Each leg of a drone ends on a skid, and this part joins the two. The skid is a plain 25 mm tube without holes. The leg is a 25 x 1.5 mm tube at right angles to it, whose end stands 17 mm from the skid's axis; 35 mm from that axis a 4.5 mm hole crosses it, parallel to the skid. The ground lies 25 mm below the skid's axis. A hard landing sends 2.8 kN down the leg. Two of these parts share a skid and must be free to line up along and around it before they are fixed. Make 200 a year.

The skid has no holes, and the joint must slide and turn until the legs are in line, so the lower end is a clamp. Its 25.2 mm bore is slit on one side, and an M4 screw through an ear pulls the 3 mm slit together.

The leg stands in a socket 31 mm deep, bored 25.3 mm for glue, with a cross bolt as well. Its end rests on the socket's floor, 4.4 mm of solid metal above the skid. There 2.8 kN on the tube's 111 mm² gives only 25 MPa.

The body is 29 mm long along the skid. Its flat sides also seat the bolt's head and nut, and above the skid the neck is rounded to 31.8 mm. The underside has a 17 mm radius, so it stays 8 mm off the ground.

All this is one profile, milled from 6061, with holes from three sides.

CAD program (build123d, mm):

```python
"""Skid tee."""

import math
from build123d import *

GLUE, CLAMP_PLAY = 0.3, 0.2  # over the tube's diameter; drawn tube to EN 754-7 is up to 0.15 over size
LEAD_IN = 0.5
CLEAR = {2.2: 2.6, 2.9: 3.4, 3: 3.4, 4: 4.5, 5: 5.5, 6: 6.6}
PINCH_SLIT = 3
SKID_D = 25
STRUT_D = 25
LEG_SOCKET_D, LEG_FLAT = 32, 14.5
TEE_D, TEE_NECK, TEE_TOP, TEE_FLOOR, TEE_BOLT_Z, TEE_EAR, TEE_EAR_H, TEE_PINCH_X, TEE_FILLET = 34, 20, 48, 17, 35, 28, 15, 22.5, 5.5
TEE_ROUND_D = LEG_SOCKET_D - 0.2
HANG = (Align.CENTER, Align.CENTER, Align.MAX)


def rims(piece, d):
    """The round edges of that diameter."""
    return piece.edges().filter_by(GeomType.CIRCLE).filter_by(lambda edge: math.isclose(edge.radius, d / 2))


def tube_section(d, wall, plane):
    with BuildSketch(plane) as section:
        Circle(d / 2)
        Circle(d / 2 - wall, mode=Mode.SUBTRACT)
    return section.sketch


LEG_BORE = STRUT_D + GLUE
TEE_BORE = SKID_D + CLAMP_PLAY


def tee_profile():
    with BuildSketch() as profile:
        Circle(TEE_D / 2)
        Rectangle(LEG_SOCKET_D, TEE_TOP, align=(Align.CENTER, Align.MIN))
        Rectangle(TEE_EAR, TEE_EAR_H, align=(Align.MIN, Align.CENTER))
        fillet([v for v in profile.vertices() if abs(math.hypot(v.X, v.Y) - TEE_D / 2) < 0.01 and v.X * v.Y < -1], TEE_FILLET)
        with Locations((LEG_SOCKET_D / 2, TEE_EAR_H / 2)):
            Rectangle(TEE_FILLET, TEE_FILLET, align=(Align.MIN, Align.MIN))
        with Locations((LEG_SOCKET_D / 2 + TEE_FILLET, TEE_EAR_H / 2 + TEE_FILLET)):
            Circle(TEE_FILLET, mode=Mode.SUBTRACT)
    return profile.sketch


with BuildPart() as tee:
    extrude(Plane.XZ * tee_profile(), LEG_FLAT, both=True)
    extrude(tube_section(2 * TEE_ROUND_D, TEE_ROUND_D / 2, Plane.XY.offset(TEE_NECK)), TEE_TOP, mode=Mode.SUBTRACT)
    with Locations((0, 0, TEE_TOP)):
        CounterSinkHole(LEG_BORE / 2, LEG_BORE / 2 + LEAD_IN, TEE_TOP - TEE_FLOOR, 90)
    with Locations(Plane.XZ):
        Hole(TEE_BORE / 2)
        with Locations((0, TEE_BOLT_Z)):
            Hole(CLEAR[4] / 2)
    chamfer(rims(tee, TEE_BORE), LEAD_IN)
    Box(2 * TEE_EAR, TEE_D, PINCH_SLIT, align=(Align.MIN, Align.CENTER, Align.CENTER), mode=Mode.SUBTRACT)
    with Locations((TEE_PINCH_X, 0, 0)):
        Cylinder(CLEAR[4] / 2, TEE_EAR_H, align=HANG, mode=Mode.SUBTRACT)
        Hole(4 / 2)

result = tee.part
```
